A sheet-steel hatch at the nose of our sprayer swings on two friction hinges. Its pin must lie 20 mm above the deck, or the hatch's foot strikes the deck as it opens. The hinge alone puts the pin 10 mm above its own underside. Design what goes between hinge and deck.

From the pin's axis, measured aft: the hinge's leaf covers 9 to 42 mm and is 52 wide. Two M5 threads in it, 32 mm from the axis and 32 apart, take screws that come up through the 3 mm deck. The hinge's knuckle has a radius of 7 and must turn freely. Each hinge resists with up to 4 Nm. Rain and mud. 600 a year.

The missing height is 10 mm, so the part is a plain block cut from 10 mm plate. Aluminium 6061-T6 doesn't rust in the wet joint under the hinge. The laser cuts the outline, the two holes are drilled, and powder coating keeps the aluminium from direct contact with the steel deck.

It is 52 wide, as the leaf is. Its front edge lies 9 mm from the pin's axis, flush with the leaf and 2 mm clear of the knuckle. Its rear edge lies at 48, 6 mm beyond the leaf, which puts the heel 16 mm behind the screws. That widens the block's footing on the deck, but doesn't relieve the screws: they pull on the leaf, which tips on its own rear edge, 10 mm behind them. When the hinge's 4 Nm pries the leaf up at the front, the screws share 4,000 / 10 = 400 N, which M5 holds easily.

The 5.5 mm holes only let the screws through; the leaf has the threads, so one pair of screws clamps deck, block and hinge.

The part in build123d (millimetres):

```python
"""Hinge block."""

from build123d import *

CUT = Mode.SUBTRACT
FOOT_T = 10
THICK = 12
CLEAR = {3: 3.4, 4: 4.5, 5: 5.5, 6: 6.6, 8: 9, 10: 11, 12: 13.5, 20: 22}
LEAF_HOLES, LEAF_REACH, LEAF_PIN = (-16, 16), 32, 10


def block(x0, x1, y0, y1, z0, z1, r=0, mode=Mode.ADD):
    """Feature: a block between these faces, with its edges rounded to r."""
    solid = Solid.make_box(abs(x1 - x0), abs(y1 - y0), abs(z1 - z0), Plane((min(x0, x1), min(y0, y1), min(z0, z1))))
    add(solid.fillet(r, solid.edges()) if r else solid, mode=mode)


def holes(d, points, plane=Plane.XY, depth=THICK):
    """Feature: holes from points (u, v) of a plane, along its normal."""
    add([Solid.make_cylinder(d / 2, depth, Plane(plane.from_local_coords(p), z_dir=plane.z_dir)) for p in points], mode=CUT)


with BuildPart() as packer:
    block(-26, 26, 9, LEAF_REACH + 16, -LEAF_PIN - FOOT_T, -LEAF_PIN)
    holes(CLEAR[5], [(x, LEAF_REACH) for x in LEAF_HOLES], Plane.XY.offset(-LEAF_PIN - FOOT_T))

result = packer.part
```
